Each arm of a service robot bolts to the mast at the shoulder, and comes off for transport and repair. Design the seat on the mast's side; 240 a year, one piece for both sides.

The datum is the arm's axis, with x fore and aft and y up. The mast's post is a square steel tube, 25.4 mm wide, centred on x = 0, with a flat outer side. The arm ends in a flange 7.94 mm thick, 72 mm wide, from y = -27 to 19. It has 9 mm holes at (±25, 0) for M8 x 16 screws, and 6.1 mm holes at (±20, -18) that locate it.

The arm's load is 184 N, acting 110 mm outboard and 315 mm ahead. Both trays must hang level, although the mast is welded. The chest's opening round the joint is 78 x 52 mm, centred on y = -4.

Level trays depend on where this seat's holes end up, and welding moves metal. So only the plate's outline is laser-cut before it is welded to the post. The holes are drilled, tapped and reamed after that. S235 suits the weld.

The outline of 72 x 46 mm matches the arm's flange. It is set 4 mm low, which leaves 6 mm of metal below the dowels. All holes lie beside the 25.4 mm post, so tools can pass.

The arm turns the joint with 184 N x 0.315 m = 58 N m. Two 6 mm dowels 40 mm apart can take all of it, at 1,450 N each, or 51 MPa in shear. They are pressed into 5.97 mm holes. The outboard lever gives 20 N m, which pulls each M8 screw with about 380 N. At 7.94 mm thick, the plate gives those screws about one diameter of thread.

CAD program (build123d, mm):

```python
"""Shoulder plate."""

from build123d import *

THICK = 7.94
FLANGE = (72, 46)
FLANGE_DROP = 4
FLANGE_BOLTS = 50
DOWEL_AT = (20, -18)
DOWEL_SEAT = 5.97
SIDES = (1, -1)  # fore and aft of the arm's axis


def both(x, y):
    return [(s * x, y) for s in SIDES]


def holes(d, places):
    """Round holes for a sketch."""
    return [Face(Wire.make_circle(d / 2, Plane((*p, 0)))) for p in places]


def flange_plate(*openings):
    with BuildPart() as plate:
        with BuildSketch():
            with Locations((0, -FLANGE_DROP)):
                RectangleRounded(*FLANGE, 10)
            add(list(openings), mode=Mode.SUBTRACT)
        extrude(amount=THICK)
    return plate.part


result = flange_plate(*holes(8, both(FLANGE_BOLTS / 2, 0)), *holes(DOWEL_SEAT, both(*DOWEL_AT)))
```
